The last gear of a paddle toy drives a 2 mm steel axle that is knurled for 8 mm, 0.05 mm proud, and must hold 14 mN·m when the wheels are blocked. Its nylon mate has 9 teeth, module 0.5, shifted outward by 0.3, with a tip radius of 2.9 and no thinning for backlash; it lies 14.25 mm away and spans 0.9 to 5.1 mm to port of the middle, and the ratio is 5.33 to one. Cheeks about 11.7 mm apart, which must also keep the axle from sliding endways, and a well of 12.8 mm radius enclose it; splash gets in, and 100,000 are needed a year.

A ratio of 5.33 on 9 teeth gives 48. The mate is shifted outward by 0.3 module, so this gear is shifted inward by the same amount and the centres stay at 14.25 mm. Its teeth are thinned to give all the backlash. Tooth force at stall is 14 / 12 = 1.2 N, light for a 3 mm face in acetal, which runs well on nylon.

The hub is 11.4 mm long, so it nearly fills the space between the cheeks. Pressed on the knurl by its 1.98 mm bore, it keeps the axle central without rings or collars. The hub is 4.6 mm across, which leaves 1.3 mm of wall round the axle.

The web is sunk to 1.2 mm, near the rim's 1.3 mm, so that the gear shrinks evenly and stays round. The gate sits on that web, and both ends of the hub run clean on the cheeks.

The part in FreeCAD (millimetres):

```python
"""Axle gear. Axis z, pointing to port; origin in the middle of its hub. Its teeth give all the backlash of the mesh."""

import FreeCAD as App
import Part
from FreeCAD import Vector
from math import acos, cos, pi, radians, sin, tan

WALL = 1.2
ROUND_DRAFT = 1
LIGHT_GRIP = 0.02  # under a knurl, which stands 0.05 proud
LEAD_IN = 0.3
ROOT_R = 0.4
SIDES = (1, -1)  # the two flanks of a tooth
AXLE_D = 2
MODULE, PRESSURE_ANGLE, BACKLASH, SHIFT = 0.5, 20, 0.06, 0.3
GEAR_TEETH = 48
GEAR_TIP_R = 12.4
GEAR_FACE = 3
GEAR_X = 3
GEAR_HUB_D = 4.6
GEAR_HUB_L = 11.4


def boss(d, z, draft=ROUND_DRAFT):
    """A drafted round: diameter d at z[0], narrower at z[1]."""
    height = abs(z[1] - z[0])
    base, way = Vector(0, 0, z[0]), Vector(0, 0, z[1] - z[0])
    if draft:
        return Part.makeCone(d / 2, d / 2 - height * tan(radians(draft)), height, base, way)
    return Part.makeCylinder(d / 2, height, base, way)


def mouth(d, z, way):
    """The lead-in of a hole of diameter d that runs from height z along way."""
    return boss(d + 2 * LEAD_IN, (z, z + way * (LEAD_IN + 0.1)), draft=45)


def about(middle, size):
    return middle - size / 2, middle + size / 2


def half_tooth(teeth, shift, r, thinner=BACKLASH):
    """Half the angle of an involute tooth at radius r."""
    alpha, pitch_r = radians(PRESSURE_ANGLE), MODULE * teeth / 2
    there = acos(min(pitch_r * cos(alpha) / r, 1))
    return (MODULE * (pi / 2 + 2 * shift * tan(alpha)) - thinner) / (2 * pitch_r) + tan(alpha) - alpha - tan(there) + there


def spline(points):
    curve = Part.BSplineCurve()
    curve.interpolate(points)
    return curve.toShape()


def spur(teeth, shift, tip_r, thinner=BACKLASH):
    """The outline of an involute gear with a tooth on +x."""
    root_r = MODULE * (teeth / 2 - 1.25 + shift)
    start_r = max(root_r, MODULE * teeth / 2 * cos(radians(PRESSURE_ANGLE)))
    radii = [start_r + (tip_r - start_r) * k / 3 for k in range(4)]
    polar = lambda r, angle: Vector(r * cos(angle), r * sin(angle), 0)
    foot = half_tooth(teeth, shift, start_r, thinner)
    step = 2 * pi / teeth
    edges = []
    for k in range(teeth):
        middle = k * step
        left, right = [[polar(r, middle + side * half_tooth(teeth, shift, r, thinner)) for r in radii] for side in SIDES]
        left_foot, right_foot = [polar(root_r, middle + side * foot) for side in SIDES]
        next_foot = polar(root_r, middle + step - foot)
        edges += [
            Part.LineSegment(right_foot, right[0]).toShape(),
            spline(right),
            Part.Arc(right[-1], polar(tip_r, middle), left[-1]).toShape(),
            spline(left[::-1]),
            Part.LineSegment(left[0], left_foot).toShape(),
            Part.Arc(left_foot, polar(root_r, middle + step / 2), next_foot).toShape(),
        ]
    return Part.Face(Part.Wire(edges))


ends, faces = about(0, GEAR_HUB_L), about(GEAR_X, GEAR_FACE)
outline = spur(GEAR_TEETH, -SHIFT, GEAR_TIP_R, thinner=2 * BACKLASH)
gear = outline.translated(Vector(0, 0, faces[0])).extrude(Vector(0, 0, GEAR_FACE))
for face, floor, end in zip(faces, about(GEAR_X, WALL), ends):
    gear = gear.cut(boss(2 * GEAR_TIP_R - 5, (face, floor), draft=5))
    gear = gear.fuse(boss(GEAR_HUB_D, (floor, end))).removeSplitter()
    gear = gear.makeFillet(ROOT_R, [e for e in gear.Edges if isinstance(e.Curve, Part.Circle) and abs(e.CenterOfMass.z - floor) < 0.01])
gear = gear.cut(boss(AXLE_D - LIGHT_GRIP, ends, draft=0))
gear = gear.cut(mouth(AXLE_D - LIGHT_GRIP, ends[1], -1))

result = gear
Part.show(result)
```
